Design the mount for the gearbox that drives a printer's trolley along a rack. Take the gearbox's axis as datum. Its flange is 60 mm square, with a 50 mm pilot and M5 threads 49.5 mm apart in a square. The mount fits between two slotted bars whose inner faces are 170 mm apart; their slots take M6 nuts 18.2 mm above the axis. A finger guard takes two M4 screws at that same height, 86 mm apart. The pinion runs 22.5 mm in front of the mount and pushes with 560 N along the rack and 204 N upward. Tooth play is set by height, at least 1 mm either way. A cabinet floor lies 35.7 mm above the axis. 200 a year, indoors.

The rack's force runs along the track, straight into the bars, so a channel between them is the direct path. I laser-cut it from 4 mm mild steel and fold two flanges, 169.5 mm apart outside. The strip is 32 mm high; only its middle is taller, 72 x 68 mm, to take the gearbox. Its top ends 34.2 mm above the axis, 1.5 mm under the cabinet floor.

Each flange reaches back 60 mm and has two upright slots that allow 1.5 mm either way. The fitter lowers the pinion into the rack, sets the play and tightens.

Friction must then hold the height. The 204 N acts 58.5 mm ahead of the screws' middle, and the screws are 24 mm apart. With the tilt from the 560 N added, which acts 34 mm below the screws, the worst screw sees about 360 N. At a friction of 0.15 it needs 2.4 kN of clamping, which an M6 gives easily.

The guard's M4 threads are cut straight into the 4 mm sheet. Powder coat protects the steel. It also adds some 0.15 mm to the width, and a mount that filled the 170 mm between the bars wouldn't go in. So the flanges are folded to 169.5 mm outside, give or take 0.2 mm. The widest measures 169.85 mm with its coat and still goes in; the M6 screws then draw the flanges out against the bars.

CAD program (CadQuery, mm):

```python
"""Travel bracket. Spans the trolley and carries the travel gearbox; its slots set the pinion's backlash"""

import math
import cadquery as cq

BAR = 35
HALF = BAR / 2
CASTOR_HEIGHT = 46
CASTOR_NUT = 4
TIE_BOTTOM = CASTOR_HEIGHT + CASTOR_NUT
RAIL_BOTTOM = TIE_BOTTOM + BAR
RAIL_TOP = RAIL_BOTTOM + BAR
RACK_PITCH = 5
PINION_TEETH = 20
MODULE = RACK_PITCH / math.pi
RACK = 15
PINION_D = PINION_TEETH * MODULE
WIDTH = 240
TROLLEY_BOTTOM = 150
TROLLEY_MID = TROLLEY_BOTTOM + HALF
BRACKET = 4
GEARBOX_PILOT = 50
GEARBOX_CIRCLE = 70
GEARBOX_HOLES = GEARBOX_CIRCLE / math.sqrt(2)
PINION_Z = RAIL_TOP + RACK - MODULE + PINION_D / 2
TRAVEL_WEB, TRAVEL_FLANGE, TRAVEL_FLANGE_SCREWS, MESH_TRIM = (72, 68), (60, 32), (24, 48), 1.5
TRAVEL_PLAY = 0.5  # between the bars, for the powder coat and 0.2 either way in the folds
PINION_GUARD_SCREWS = 86
CLEARANCE = {3: 3.4, 4: 4.5, 5: 5.5, 6: 6.6, 8: 9}

CROSS_BAR = WIDTH - 2 * BAR
TRAVEL_FLANGE_Z = TROLLEY_MID - PINION_Z

side, (reach, height) = (CROSS_BAR - TRAVEL_PLAY) / 2, TRAVEL_FLANGE
top = TRAVEL_FLANGE_Z + height / 2

# Bent sheet
inside = (
    cq.Workplane("XY", origin=(0, (BRACKET + reach) / 2, top - height))
    .rect(2 * (side - BRACKET), reach - BRACKET)
    .extrude(height)
    .edges("|Z and <Y")
    .fillet(BRACKET)
)
channel = (
    cq.Workplane("XY", origin=(0, reach / 2, top - height))
    .rect(2 * side, reach)
    .extrude(height)
    .edges("|Z and <Y")
    .fillet(2 * BRACKET)
    .cut(inside)
)

web = (
    cq.Workplane("XZ", origin=(0, 0, top - TRAVEL_WEB[1] / 2))
    .rect(*TRAVEL_WEB)
    .extrude(-BRACKET)
    .edges("|Y")
    .fillet(5)
)

slots = (
    cq.Workplane("YZ")
    .pushPoints([(y, TRAVEL_FLANGE_Z) for y in TRAVEL_FLANGE_SCREWS])
    .slot2D(2 * MESH_TRIM + CLEARANCE[6], CLEARANCE[6], 90)
    .extrude(side, both=True)
)

# The pilot and four screws of a 60 mm flange
gearbox = (
    cq.Workplane("XZ")
    .circle((GEARBOX_PILOT + 0.3) / 2)
    .extrude(-BRACKET)
    .rarray(GEARBOX_HOLES, GEARBOX_HOLES, 2, 2)
    .circle(CLEARANCE[5] / 2)
    .extrude(-BRACKET)
)

# M4 threads
guard = (
    cq.Workplane("XZ", origin=(0, 0, TRAVEL_FLANGE_Z))
    .rarray(PINION_GUARD_SCREWS, 1, 2, 1)
    .circle(4 / 2)
    .extrude(-BRACKET)
)

result = channel.union(web).cut(slots).cut(gearbox).cut(guard)
```
